Design the swinging arm that joins a levelling jack to the base of a small indoor lift; four are needed a year. The datum is the upright post on which it turns. A flanged bush, 22.06 mm in outside diameter with a 20 mm long body, sits in the arm there. A 6 mm pin, 22 mm along the arm, stands up from it and meets the swing stops.

The jack is bolted to an 80 mm square upright plate centred 200 mm along. The plate's inner face lies 20 mm to one side of the arm's centreline, and the jack's axis 90 mm to that side. The jack pushes up with 304 N at most. Both ends of the arm are closed with plugs that reach 10 mm inside.

At the post the arm is bent by 304 × 200 = 61 N·m and twisted by 304 × 90 = 27 N·m. A closed section resists both, so I use 40 × 20 × 2 mm box tube in 6061. Its 20 mm height matches the bush, and its half-width of 20 mm puts the jack plate where it belongs.

The weakest section is at the bush. With a 22 mm hole in both walls the modulus is about 720 mm³, which gives 84 MPa in bending. No weld comes near it, so the alloy keeps its full yield of about 240 MPa.

The tube is sawn to 264 mm. It runs 27 mm behind the post, which leaves 16 mm from the hole to the end and so clears the plug. The far end stops at 237 mm, where a 3 mm plug head finishes level with the jack plate. Both seats are drilled and reamed in one jig. A pin off the arm's centreline would shift the stop angle, and the 22 mm between the seats keeps it 1 mm clear of the 36 mm washers on the post.

The part in build123d (millimetres):

```python
"""Outrigger arm. X runs along it from the end behind the post, whose axis is at x = 27; z = 0 is at mid-height."""

import math
from build123d import *

def sin(angle):
    return math.sin(math.radians(angle))


def cos(angle):
    return math.cos(math.radians(angle))


SQUARE = 20  # the height of the tube
WIDE = 40  # the long side of the rectangular tube
WIDE_WALL, SQUARE_WALL = 2, 1.5
OUTRIGGER_TAIL, OUTRIGGER_L = 27, 264
SWING_SEAT = 22
STOP_PIN_D = 6
STOP_PIN_AT = 22


def rod(diameter, start, end, at=(0, 0), plane=Plane.XY, mode=Mode.ADD):
    """A cylinder along the plane's normal."""
    with Locations(plane.location * Pos(*at, (start + end) / 2)):
        Cylinder(diameter / 2, abs(end - start), mode=mode)


def bore(diameter, start, end, at=(0, 0), plane=Plane.XY):
    rod(diameter, start, end, at, plane, Mode.SUBTRACT)


def sawn_tube(length, width=SQUARE, height=SQUARE, wall=SQUARE_WALL, start=0, end=0):
    """Box tube along X from 0 to length; start and end are its mitres, about Z."""
    with BuildPart() as tube:
        with BuildSketch(Plane.YZ.offset(-width)):
            Rectangle(width, height)
            Rectangle(width - 2 * wall, height - 2 * wall, mode=Mode.SUBTRACT)
        extrude(amount=length + 2 * width)
        split(bisect_by=Plane((0, 0, 0), z_dir=(cos(start), -sin(start), 0)), keep=Keep.TOP)
        split(bisect_by=Plane((length, 0, 0), z_dir=(cos(end), -sin(end), 0)), keep=Keep.BOTTOM)
    return tube.part


with BuildPart() as arm:
    add(sawn_tube(OUTRIGGER_L, WIDE, SQUARE, WIDE_WALL))
    bore(SWING_SEAT, -SQUARE, SQUARE, (OUTRIGGER_TAIL, 0))
    bore(STOP_PIN_D, -SQUARE, SQUARE, (OUTRIGGER_TAIL + STOP_PIN_AT, 0))

result = arm.part
```
